The hatches over a tug's pods are 4 mm aluminium sheets, 550 mm wide and 1,831 mm long. This part lies under each long edge of the hatch. It stiffens the edge, and on the inboard side it rests on a steel flange.

What it must fit:
- The flange lies 10 mm below the sheet's underside.
- The pod's walls stand 267.5 mm (inboard) and 269.5 mm (outboard) from the hatch's middle line.
- The hatch has five screw holes along a line 258 mm from its middle, at 13, 463, 913, 1,363 and 1,813 mm from its front edge. The middle one is round and the others are slots.
- M5 × 12 screws come from above.
- The hatch is opened by hand, outdoors.
- 160 a year, used on either side.

Flat bar does this job as it comes from the stockist: 15 × 10 mm in 6063-T6, sawn to length and tapped. At 160 pieces a year a special profile has nothing to add.

The saw leaves sharp ends, and the front one lies only 2 mm behind the hatch's front edge, where a hand that lifts the hatch can reach it. The edges of both ends are therefore broken by 0.5 mm.

The 10 mm height fills the space between sheet and flange, so the hatch's inboard edge is carried along nearly its whole length. It also gives the M5 screws full thread: 12 mm less the 4 mm sheet leaves 8 mm.

With the holes on the bar's middle line, its outer side comes to 265.5 mm from the hatch's middle. That leaves 2 mm to the inboard wall and 4 mm to the outboard one, enough for the hatch to drop in freely.

The bar is 1,822 mm long, with five through threads at a pitch of 450 mm and 11 mm from each end. The middle screw locates it, and the hatch's slots take up any error in pitch. The hole pattern is symmetrical, so one piece serves all four places.

CAD program (build123d, mm):

```python
"""Side rail. z runs along it from its front end, which lies 2 mm behind the hatch's front edge; x runs across it and y through its height.

RAIL_Y and RAIL_SCREW_Y are measured from the tug's mouth, 184 mm ahead of the hatch's front edge.
"""

from build123d import *

X, Y, Z = Vector(1, 0, 0), Vector(0, 1, 0), Vector(0, 0, 1)
UP = (Align.CENTER, Align.CENTER, Align.MIN)
RAIL_W = 15
RAIL_T = 10
RAIL_Y = (186, 2008)
RAIL_SCREW_Y = range(197, RAIL_Y[1], 450)
END_BREAK = 0.5  # on the edges of the sawn ends, which a hand can reach as it lifts the hatch


def aim(point, way, across=None):
    """A place whose z axis points along way."""
    way = Vector(way)
    return Plane(point, x_dir=across or (Y if abs(way.X) > 0.9 else X), z_dir=way).location


def rod(d, start, end, at=(0, 0, 0), way=Z, mode=Mode.ADD):
    """A round bar or bore from start to end along way."""
    with Locations(aim(Vector(at) + Vector(way) * start, way)):
        Cylinder(d / 2, end - start, align=UP, mode=mode)


def bore(d, start, end, at=(0, 0, 0), way=Z):
    rod(d, start, end, at, way, Mode.SUBTRACT)


def block(size, at=(0, 0, 0), mode=Mode.ADD):
    with Locations(at):
        Box(*size, align=UP, mode=mode)


SIDE_RAIL = (0, RAIL_Y[1] - RAIL_Y[0], [y - RAIL_Y[0] for y in RAIL_SCREW_Y])  # start, end and screws


def hatch_rail(start, end, screws):
    with BuildPart() as rail:
        block((RAIL_W, RAIL_T, end - start), (0, 0, start))
        edges = rail.edges().group_by(Axis.Z)
        chamfer(edges[0] + edges[-1], END_BREAK)
        for z in screws:
            bore(5, -RAIL_T, RAIL_T, (0, 0, z), Y)  # M5
    return rail.part


result = hatch_rail(*SIDE_RAIL)
```
